- Pushes one toothed jaw onto a drill rod: springs close it, oil opens it.
- Datum: distance from the rod's axis, jaw closed on the rod.
- Jaw's back at 38, held by two M6 screws at ±15 and a 12 mm dowel standing 12 proud.
- The steel block's bore is 70 wide up to 54, then 100. The piston must be free to move 1.5 either way.
- Disc springs, 46 inside and 90 outside, press on it from 73 outward. A cap's face at 106 ends the opening stroke. The cap's 8 mm pin stands 10 out of that face, 13 off centre on the line of the two screws, and keeps the jaw in line.
- Opening oil: 200 bar between the two bores, against 63 kN of springs.
- Closing force up to 118 kN, 75 of it from oil at 95 bar behind the head and 43 from the springs, which ease from 63 as the jaw closes; 24 kN sideways as a joint is broken.
- Abrasive slurry on the jaw's side.
- 160 a year.

The stepped bores ask for a stepped piston. Stem and head are 69.9 and 99.9 across; 200 bar on the ring between them give 80 kN, enough to beat the springs' 63. I turn it from 42CrMo4 bar and hard-chrome stem and head, because slurry reaches the stem.

The step lies at 55.5, which leaves 1.5 to the block's shoulder. A 45 mm boss centres the springs and ends at 104.5, so it meets the cap after 1.5 of opening.

Stem and head each have an O-ring groove 5.4 wide, with room for a back-up ring on the side away from the opening oil. Ahead of the stem's groove, at 40, a 3 mm groove takes a scraper against the slurry. There the stem is 65 across; less its holes, it carries 118 kN with about 37 MPa.

The jaw's end has two M6 threads and a dowel hole 14 deep. An 8.1 hole in the boss slides on the cap's pin.

The part in build123d (millimetres):

```python
"""Gripper piston. z is the distance from the rod's axis when the jaw is closed."""

from build123d import *

BACK_UP_T = 1.4
SCRAPER_Z = 40
SCRAPER = (2.5, 3)
GRIP_BORE = 100
GRIP_STEM = 70
GRIP_STEP = 54
JAW_OPEN = 1.5
JAW_TRAVEL = 3
JAW_DOWEL = (12, 20)
GUIDE_PIN = (8, 20)
GUIDE_PIN_AT = (13, 0)
SPRING_SEAT = 73
STACK_H = 31.5
STEM_RING_Z = 48
HEAD_RING_Z = 64
GRIP_GROOVE = (2.3, 4 + BACK_UP_T)  # a back-up ring lies behind each of a piston's O-rings, away from the oil that opens the jaw
COARSE = {3: 0.5, 5: 0.8, 6: 1, 8: 1.25, 10: 1.5, 12: 1.75, 16: 2, 20: 2.5}
DOWN = (Align.CENTER, Align.CENTER, Align.MAX)
SIDES = (-1, 1)


def level(z, points=((0, 0),)):
    return [Pos(x, y, z) for x, y in points]


def under(z, points=((0, 0),)):
    return [Pos(x, y, z) * Rot(180, 0, 0) for x, y in points]


def outline(points, plane=Plane.XY):
    """A polygon; a third number at a corner is its radius."""
    with BuildSketch() as sketch:
        Polygon(*(p[:2] for p in points), align=None)
        for p in points:
            if len(p) > 2:
                fillet(sketch.vertices().sort_by_distance((*p[:2], 0))[0], p[2])
    return plane * sketch.sketch


def half_section(points):
    """(r, z) points of a turned piece; a third number at a corner is its chamfer."""
    path = []
    for before, p, after in zip([points[-1], *points], points, [*points[1:], points[0]]):
        here = Vector(p[:2])
        path += [tuple(here + (Vector(q[:2]) - here).normalized() * p[2])[:2] for q in (before, after)] if len(p) > 2 else [p]
    return outline(path, Plane.XZ)


def holes(d, places, depth=None):
    """Through holes along z at (x, y) points, or holes of that depth into the work at places."""
    with Locations(*places):
        Cylinder(d / 2, depth or 4000, align=DOWN if depth else Align.CENTER, mode=Mode.SUBTRACT)


def tapped(d, places, depth, pitch=None):
    """Blind threads, with the tap drill's run-on below them."""
    pitch = pitch or COARSE[d]
    holes(d, places, depth)
    holes(d - pitch, places, depth + 2 * pitch)


def groove(r, root, z, width):
    """The corners of a groove in a half section, in the order of rising z."""
    return [(r, z), (root, z), (root, z + width), (r, z + width)]


JAW_BACK = 38
STACK_TOP = SPRING_SEAT + STACK_H

stem_r, head_r, step = GRIP_STEM / 2 - 0.05, GRIP_BORE / 2 - 0.05, GRIP_STEP + JAW_TRAVEL - JAW_OPEN
with BuildPart() as piston:
    stem_line = [(0, JAW_BACK), (stem_r, JAW_BACK, 0.5), *groove(stem_r, GRIP_STEM / 2 - SCRAPER[0], SCRAPER_Z, SCRAPER[1]), *groove(stem_r, stem_r - GRIP_GROOVE[0], STEM_RING_Z - 2 - BACK_UP_T, GRIP_GROOVE[1]), (stem_r, step)]
    head_line = [(head_r, step, 1), *groove(head_r, head_r - GRIP_GROOVE[0], HEAD_RING_Z - 2, GRIP_GROOVE[1]), (head_r, SPRING_SEAT, 1), (22.5, SPRING_SEAT), (22.5, STACK_TOP, 1), (0, STACK_TOP)]
    revolve(half_section(stem_line + head_line), Axis.Z)
    tapped(6, under(JAW_BACK, [(s * 15, 0) for s in SIDES]), 12)
    holes(JAW_DOWEL[0], under(JAW_BACK), 14)
    holes(GUIDE_PIN[0] + 0.1, level(STACK_TOP, [GUIDE_PIN_AT]), 13)  # a pin in the cap keeps the jaw in line with the rod

result = piston.part
```
